An autopilot board and two radios need a common carrier that hangs on soft mounts inside an aircraft's side bay. From the carrier's centre, four rubber mounts with M3 threads lie at ±26 mm fore and aft and ±28 mm across. The board hangs below on four M3 standoffs, 6 mm long, on a 30.5 mm square about the same centre. The radios, 40 × 24 mm each, are taped on top, 13 mm to either side of the centre, and give off 5 W together. The whole must pass through a hatch that is clear for 62 mm fore and aft, between its screw bosses, and 71 mm across. Everything on the mounts should weigh about 60 g, which tunes them to 41 Hz; shocks reach 10 g. The volume is 60 a year.

I choose a flat plate of 5052-H32 aluminium, 1.2 mm thick. It takes clinched standoffs, so no screw heads stand up under the radios, and it spreads their 5 W better than a plastic or plywood tray would. At about 12 g it leaves most of the 60 g for the electronics.

The plate is 60 × 66 mm with 4 mm corners. That reaches 4 mm past the centres of the mounts fore and aft and 5 mm across, and still passes the hatch, with about 1 mm to spare at front and rear and 2.5 mm at each side.

Four 3.4 mm holes take the mounts' screws and four of 4.2 mm the standoffs. A 10 g shock loads it with only 6 N, shared by four mounts, so it needs no folded edges. A laser cuts it from sheet, and it is then deburred.

CAD program (build123d, mm):

```python
"""Avionics tray. Aluminium, so that it takes clinched standoffs."""

from build123d import *

TRAY, TRAY_T, TRAY_DAMPERS = (60, 66), 1.2, [(x, y) for x in (-26, 26) for y in (-28, 28)]
AUTOPILOT_HOLES = [(x, y) for x in (-15.25, 15.25) for y in (-15.25, 15.25)]


def patch(x0, x1, y0, y1, radius=0):
    """A rectangle between four sides, with round corners."""
    face = Face(Wire.make_polygon([(x0, y0), (x1, y0), (x1, y1), (x0, y1)]))
    return face.fillet_2d(radius, face.vertices()) if radius else face


def holes(points, diameter):
    return [Face(Wire.make_circle(diameter / 2, Plane((x, y, 0)))) for x, y in points]


outline = patch(-TRAY[0] / 2, TRAY[0] / 2, -TRAY[1] / 2, TRAY[1] / 2, 4)
cutouts = [*holes(TRAY_DAMPERS, 3.4), *holes(AUTOPILOT_HOLES, 4.2)]
tenons = ()
thickness = TRAY_T

with BuildPart() as part:
    with BuildSketch() as sketch:
        add([outline, *tenons])
        if cutouts:
            add(list(cutouts), mode=Mode.SUBTRACT)
    extrude(sketch.sketch, amount=thickness / 2, both=True)

result = part.part
```
